- Clamps a limit switch from inside a T-slot; loosened, it slides along with the switch.
- The slot's chamber is 11 mm wide, behind lips with a 6.4 mm gap.
- Two M2 screws come through the gap, 9.5 mm apart along the slot and 1.7 mm off its centre line. Their tips end 2.25 mm behind the lips' inner faces.
- Insulated wires run behind the nut, from 2.85 mm behind those faces. Nothing may rub or pierce them.
- Other parts set the switch's position; this one only holds it.
- 900 a year, for a dry indoor machine.

Thickness is the one tight size. At 2.5 mm the nut covers the screws' tips by 0.25 mm and stays 0.35 mm off the wires. It still gives each M2 screw more than five turns of thread, which is enough in steel.

At 10.4 mm wide it floats in the chamber and catches each lip by 2 mm. The length of 16 mm leaves metal beyond both screws and keeps the nut from turning in the slot.

Since it locates nothing, the outline needs no machining. It is laser-cut from S235 sheet with 1 mm corners, then drilled and tapped in a jig. Tumbling takes off the burrs that could cut a wire, and zinc keeps rust away.

CAD program (build123d, mm):

```python
"""Slot nut. X points out of the slot and Z along it: the face at x = 2.5 bears on the lips, and the slot's centre line is at y = 11.2."""

from build123d import *

RIGHT = (1, 0, 0)
SIDES = (1, -1)
SLOT_Y = 11.2
SWITCH_HOLE_Y = 9.5
SWITCH_HOLE_SPAN = 9.5
SLOT_NUT_L, SLOT_NUT_W, SLOT_NUT_T = 16.0, 10.4, 2.5  # it only clamps, and floats in the slot


def switch_holes(x):
    return [(x, SWITCH_HOLE_Y, e * SWITCH_HOLE_SPAN / 2) for e in SIDES]


BELOW = (Align.CENTER, Align.CENTER, Align.MAX)


def facing(way, point):
    return Plane(point, z_dir=way).location


def on(way, points):
    """Places on a face that looks along way."""
    return Locations(*[facing(way, p) for p in points])


def sunk(d, depth):
    Cylinder(d / 2, depth, align=BELOW, mode=Mode.SUBTRACT)


def outline(corners, plane=Plane.XY):
    """A sketch from corners (u, v), or (u, v, radius) where they are rounded."""
    area = sum(a[0] * b[1] - a[1] * b[0] for a, b in zip(corners, corners[1:] + corners[:1]))
    with BuildSketch(plane) as sketch:
        Polygon(*[c[:2] for c in corners[::1 if area > 0 else -1]], align=None)
        for u, v, radius in (c for c in corners if len(c) == 3):
            fillet(sketch.vertices().sort_by_distance((u, v, 0))[0], radius)
    return sketch.sketch


def rectangle(u0, u1, v0, v1):
    return [(u0, v0), (u1, v0), (u1, v1), (u0, v1)]


SLOT_NUT_OUTLINE = [(*c, 1.0) for c in rectangle(SLOT_Y - SLOT_NUT_W / 2, SLOT_Y + SLOT_NUT_W / 2, -SLOT_NUT_L / 2, SLOT_NUT_L / 2)]

with BuildPart() as nut:
    extrude(outline(SLOT_NUT_OUTLINE, Plane.YZ), SLOT_NUT_T)
    with on(RIGHT, switch_holes(SLOT_NUT_T)):
        sunk(2, SLOT_NUT_T)  # M2

result = nut.part
```
